This is the right side of a portable instrument case 244 mm high and 76 mm deep; its ends seat in rebates 10 mm wide and 5 mm deep, whose floors are 234 mm apart, and a 3 mm screw passes through its centre into an internal partition. Two brass screw hooks, 3 mm thick and 23 mm deep with 13 mm of thread, enter its edges and are turned by hand to hold the front and rear boards: the front hook is 32 mm above the rail's lower end, the rear one 42 mm below its upper end. Going outward, the front hook tips up 2.5 degrees and the rear one down 2.5 degrees, with a further 2 degree lean toward the case interior; the rear hook holds back about 11 N at the end of a 29 mm arm, indoors, and 600 rails are needed a year.

The hooks decide more here than the case does, because they must turn repeatedly without working loose. I choose mahogany, routed to 234 x 76 x 10 mm, drilled in a jig and varnished except where it is glued.

Each hook gets a 2.1 mm pilot 25 mm deep, 2 mm more than the hook needs, and its thread cuts its own way in. The first 9 mm is opened to 2.9 mm. That grips the 3 mm plain shank, so the shank takes the bending from the arm and turns stiffly enough to stay put. The holes follow the specified tilts.

A 3.2 mm hole at the centre clears the partition screw. The long outer edges are rounded to 4 mm for the hands and the inner ones to 1.5 mm. The ends stay square to fill the rebates.

CAD program (CadQuery, mm):

```python
"""Right rail, lying on its inner face: X runs from its middle toward its lower end, Y to the rear, Z outward.

LATCH_Z is measured from the case's bottom, REAR_LATCH_Z from its top; the rail's ends lie 5 mm inside these.
"""

import cadquery as cq

CASE_H = 244
RAIL_T = 10
CASE_D = 76
REBATE, OUTER_R, INNER_R = 5, 4, 1.5
SIDE_RAIL_L = CASE_H - 2 * (RAIL_T - REBATE)
CLEAR_D = 3.2
PILOT_D = 2.1
TILT = 2.5  # a shut board stands further out at its free edge
LATCH_Z = 37
REAR_LATCH_Z, REAR_LATCH_LEAN = 47, 2  # the rear hook leans toward the case interior, so that the end of its arm clears the rail as it is screwed in
LATCH_BORE = 2.9
LATCH_BORE_DEPTH = 9
LATCH_PILOT_DEPTH = 25
LATCH_PILOTS = ((0, LATCH_Z, 0), (180, REAR_LATCH_Z, REAR_LATCH_LEAN))  # turn, z, lean


def make_left_rail():
    return (
        cq.Workplane("XY")
        .box(SIDE_RAIL_L, CASE_D, RAIL_T, centered=(True, True, False))
        .edges("|X and >Z").fillet(OUTER_R)
        .edges("|X and <Z").fillet(INNER_R)
        .faces(">Z").workplane(origin=(0, 0, RAIL_T)).hole(CLEAR_D)
    )


def latch_drill(turn, z, lean):
    return (
        cq.Workplane("XZ")
        .circle(PILOT_D / 2).extrude(LATCH_PILOT_DEPTH, both=True)
        .union(
            # grips the plain shank, which takes the bending
            cq.Workplane("XZ").circle(LATCH_BORE / 2).extrude(LATCH_BORE_DEPTH, both=True)
        )
        .rotate((0, 0, 0), (1, 0, 0), lean)
        .rotate((0, 0, 0), (0, 0, 1), -TILT)  # tilted with the boards
        .translate((CASE_H / 2 - z, -CASE_D / 2, RAIL_T / 2))
        .rotate((0, 0, 0), (0, 0, 1), turn)
    )


rail = make_left_rail()
for turn, z, lean in LATCH_PILOTS:
    rail = rail.cut(latch_drill(turn, z, lean))

result = rail
```
